Under three arms of a survey drone hangs a light tray for small loggers and, on one side of the machine, two radio aerials. It also closes the clamps that hold the battery tray above.

- Datum: the drone's centre, x outward along the middle arm. Six M3 screws come down through the clamps at (208, ±16), (158.4, ±135.8) and (135.8, ±158.4) mm. They are driven from above, with no spanner below.
- Loggers of up to 0.2 kg are held by 25 mm straps, 63 mm to either side of the middle arm. A hard landing makes that 13 N.
- Two whip aerials hang from it on 6.35 mm threaded studs, at least 200 mm apart. The tray must not screen them.
- The same part fits both sides: 800 a year.
- Every gram counts.

Aerials rule out metal and carbon, because both conduct. Phenolic laminate doesn't, and 2 mm sheet is stiff enough, routed and drilled flat.

Nobody can hold a nut underneath, so the six screw holes are 4.2 mm and take press nuts from below. Tightening a screw pulls the nut's flange against the sheet.

Four windows of 45 x 46 mm take out weight and leave a 14 mm band along each edge. Those two bands alone, over the 294 mm between the outer clamps, see 13 x 294 / 4 / 18.7 mm³, about 51 MPa with the load in the middle. That ignores the middle clamp, and the laminate stands it. The two outer 10 mm ribs between windows lie within the straps' width, so a strapped logger has something to rest on.

The aerial holes are 6.5 mm, at y = ±115 mm, which puts the whips 230 mm apart and beyond the windows.

The model, in build123d:

```python
"""Lower tray."""

import math
from build123d import *

BOOM_STEP = 45
PLATE = 2
CORNER = 2
NUT_HOLE = 4.2
CLAMP_PITCH = 32
TRAY_CLAMPS = 208
TRAY_IN, TRAY_OUT, TRAY_HALF, TRAY_CUT = 125, 198, 168, 21
TRAY_NOSE, TRAY_NOSE_HALF = 223, 25
TRAY_WINDOW, TRAY_WINDOW_PITCH = (45, 46), 56  # lower tray
AERIAL_AT = (160, 115)
AERIAL_STUD = (6.35, 8)


def turned(point, angle):
    c, s = math.cos(math.radians(angle)), math.sin(math.radians(angle))
    return point[0] * c - point[1] * s, point[0] * s + point[1] * c


def holes(points, diameter):
    """Round holes for a plate's sketch."""
    with BuildSketch(mode=Mode.PRIVATE) as sketch:
        with Locations(*points):
            Circle(diameter / 2)
    return sketch.sketch


AERIAL_HOLES = [(AERIAL_AT[0], s * AERIAL_AT[1]) for s in (-1, 1)]
TRAY_SCREWS = [turned((TRAY_CLAMPS, side * CLAMP_PITCH / 2), n * BOOM_STEP) for n in (-1, 0, 1) for side in (-1, 1)]


def tray_outline():
    half = [(TRAY_IN, TRAY_HALF), (TRAY_OUT - TRAY_CUT, TRAY_HALF), (TRAY_OUT, TRAY_HALF - TRAY_CUT),
            (TRAY_OUT, TRAY_NOSE_HALF + TRAY_NOSE - TRAY_OUT), (TRAY_NOSE, TRAY_NOSE_HALF)]
    with BuildSketch(mode=Mode.PRIVATE) as outline:
        Polygon(*[(x, -y) for x, y in half], *reversed(half), align=None)
        fillet(outline.vertices(), CORNER)
    return outline.sketch


with BuildPart() as tray:
    with BuildSketch():
        add(tray_outline())
        with Locations(((TRAY_IN + TRAY_OUT) / 2, 0)):
            with GridLocations(0, TRAY_WINDOW_PITCH, 1, 4):
                RectangleRounded(*TRAY_WINDOW, 6, mode=Mode.SUBTRACT)
        add(holes(TRAY_SCREWS, NUT_HOLE), mode=Mode.SUBTRACT)
        add(holes(AERIAL_HOLES, AERIAL_STUD[0] + 0.15), mode=Mode.SUBTRACT)
    extrude(amount=PLATE)

result = tray.part
```
